This part carries five swinging blades under the head of a mowing robot and spins at 3,000 rpm. Heights run down from the hub's upper face.

- Spindle: 10 mm diameter, 3 × 3 × 10 mm key, with a shoulder at 0 and an end screw and washer below 12 mm.
- Blades: each pivots under the part on an M4 shoulder screw with a 10 mm head, on an 80 mm circle. The tips reach 66 mm radius and must stand well clear to cut.
- Above lies a fixed plate, whose underside is at 4.7 mm at the nearest. Through it comes the bearing housing's nose: 28 mm outside, 22 mm inside, ending at 7.2 mm.
- Keep long grass out of the bearings. The motor gives only 0.1 N·m, so nothing may rub.
- Each blade pulls outward with about 13 N.
- 200 a year.

The forces are light, so a plain disc of 6061 does, turned from bar so that it runs true. It is 96 mm across: enough to cover the pivot screws' heads by 3 mm, while the blades stand out 18 mm. It is 5 mm thick, which gives the M4 threads a full hold, and its top lies at 5.5 mm, 0.8 mm below the plate.

Grass is kept out without contact. A ring-shaped cup, 20 to 30 mm across and 2.4 mm deep, is milled into the disc round the hub. The housing's nose dips 1.7 mm into it, with 1 mm of air at both sides, so a stem would have to turn twice to reach the bearing.

The hub is 12 mm long, for the whole key, and its keyway is broached. The outside is anodised against wet grass.

CAD program (OpenSCAD, mm):

```openscad
/*
Rotor, drawn upside down: z = 0 is the hub's upper face and +z points down.

ROTOR_HUB_Z, ROTOR_TOP and ROTOR_UNDER count from the motor's face, 44 mm above the hub.
*/

$fn = 192;
eps = 0.01;

HUB_L = 12;
ROTOR_HUB_Z = 44;
ROTOR_TOP = 49.5;
ROTOR_UNDER = 54.5;
ROTOR_D = 96;
BLADE_PIVOT_R = 40;
BLADE_COUNT = 5;
BLADE_HOLE_D = 4;
KEY_W = 3;
KEYWAY_TOP = 6.4;
ROTOR_CUP_D = 30;
ROTOR_CUP_DEPTH = 2.4;

top = ROTOR_TOP - ROTOR_HUB_Z;
under = ROTOR_UNDER - ROTOR_HUB_Z;

// Outlines as (diameter, z)
HUB_IN = [[10.6, 0], [10, 0.3], [10, HUB_L]];
ROTOR_OUT = [
    [19, 0],
    [20, 0.5],
    // the cup that the bearing housing's nose dips into
    [20, top + ROTOR_CUP_DEPTH],
    [ROTOR_CUP_D, top + ROTOR_CUP_DEPTH],
    [ROTOR_CUP_D, top],
    [ROTOR_D, top],
    [ROTOR_D, under],
    [25, under],
    [22, HUB_L]
];

// Places on a bolt circle.
module ring(pcd, count, start = 0) {
    for (k = [0 : count - 1])
        rotate([0, 0, start + 360 * k / count])
            translate([pcd / 2, 0, 0])
                children();
}

// A solid of revolution about z from outlines (diameter, z).
module turned(outside, inside) {
    corners = concat(outside, [for (k = [len(inside) - 1 : -1 : 0]) inside[k]]);
    rotate_extrude()
        polygon([for (c = corners) [c[0] / 2, c[1]]]);
}

module keyway() {
    translate([0, -KEY_W / 2, -eps])
        cube([KEYWAY_TOP, KEY_W, HUB_L + 2 * eps]);
}

module rotor_holes() {
    ring(2 * BLADE_PIVOT_R, BLADE_COUNT)
        translate([0, 0, top - eps])
            cylinder(d = BLADE_HOLE_D, h = under - top + 2 * eps);
}

module rotor() {
    difference() {
        turned(ROTOR_OUT, HUB_IN);
        keyway();
        rotor_holes();
    }
}

rotor();
```
